Three of these in each flask heater, 24,000 a year, hang an inner tray from the steel housing and also earth the housing through the tray. With the tray's top face as zero height, the housing's inner wall has a radius of 95.2 mm there and leans inward by 9.2° going up; the tray has a Ø4 hole for an M3 screw, driven from below, at radius 86. Insulation comes out to radius 76 from 12.6 mm up, and a thin capillary tube passes at radius 78.6, 7 mm up. In the worst case a single one takes the whole 15 N.

The part joins a leaning wall to a flat tray, so it is an angle with one bend, stamped from 1 mm DC01, which spot welds well to a steel housing.

- **Sole:** 10 mm wide, from the wall in to radius 80. With 15 N at radius 86, the lever to the wall is 9.1 mm and the stress 15 × 9.1 / (10 × 1² / 6) = 82 MPa, below the 140 MPa or so at which soft drawing steel yields.
- **Leg:** 16 mm long, leaning by the wall's 9.2°, so it lies against the wall and has room for the weld.
- **Thread:** a 1 mm sheet holds only two turns of M3. A drawn collar doubles that to 2 mm, and no loose nut is needed inside a closed housing.

The part is coated with the housing; sole and thread are masked, so that the earth path stays bare.

The model, in FreeCAD:

```python
"""Bracket. The z axis is the housing's axis; the tray's top face, zero height in the brief, lies at z = 92.8."""

from math import atan, cos, pi, sin, sqrt, tan

import FreeCAD as App
import Part
from FreeCAD import Vector

SHEET = 0.8
HEIGHT = 170
TOP_R = 83.5
CONE_R = 96.5
STEP_Z = 90
PLATE_Z = 92
BRACKET_T, BRACKET_W, BRACKET_H, BEND_R, BRACKET_TIP_R, BRACKET_HOLE_R, COLLAR_H = 1, 10, 16, 1, 80, 86, 1
CONE_ANGLE = atan((CONE_R - TOP_R) / (HEIGHT - STEP_Z))
BRACKET_Z = PLATE_Z + SHEET
BRACKET_R = sqrt((CONE_R - (BRACKET_Z - STEP_Z) * tan(CONE_ANGLE) - SHEET / cos(CONE_ANGLE)) ** 2 - (BRACKET_W / 2) ** 2)

# Spot welded to the housing's leaning wall; its bare sole also earths the housing
up = Vector(0, 0, 1)
inward = Vector(0, cos(CONE_ANGLE), -sin(CONE_ANGLE))
tip = Vector(-BRACKET_W / 2, -BRACKET_TIP_R, BRACKET_Z)
corner = Vector(-BRACKET_W / 2, -BRACKET_R, BRACKET_Z)
top = corner + Vector(0, sin(CONE_ANGLE), cos(CONE_ANGLE)) * BRACKET_H

# Both bend arcs share one centre
outer_r = BEND_R + BRACKET_T
centre = corner + Vector(0, outer_r / tan((pi / 2 - CONE_ANGLE) / 2), outer_r)
middle = (corner - centre).normalize()
outer = [centre - up * outer_r, centre + middle * outer_r, centre - inward * outer_r]
inner = [centre - inward * BEND_R, centre + middle * BEND_R, centre - up * BEND_R]

profile = Part.Wire([
    Part.LineSegment(tip, outer[0]).toShape(),
    Part.Arc(*outer).toShape(),
    Part.LineSegment(outer[2], top).toShape(),
    Part.LineSegment(top, top + inward * BRACKET_T).toShape(),
    Part.LineSegment(top + inward * BRACKET_T, inner[0]).toShape(),
    Part.Arc(*inner).toShape(),
    Part.LineSegment(inner[2], tip + up * BRACKET_T).toShape(),
    Part.LineSegment(tip + up * BRACKET_T, tip).toShape(),
])
bracket = Part.Face(profile).extrude(Vector(BRACKET_W, 0, 0))

# collar, tapped M3
hole_at = Vector(0, -BRACKET_HOLE_R, BRACKET_Z)
collar = Part.makeCylinder((3 + BRACKET_T) / 2, BRACKET_T + COLLAR_H, hole_at)
hole = Part.makeCylinder(3 / 2, BRACKET_T + COLLAR_H + 2, hole_at - up)
bracket = bracket.fuse(collar).cut(hole).removeSplitter()

result = bracket
Part.show(result)
```
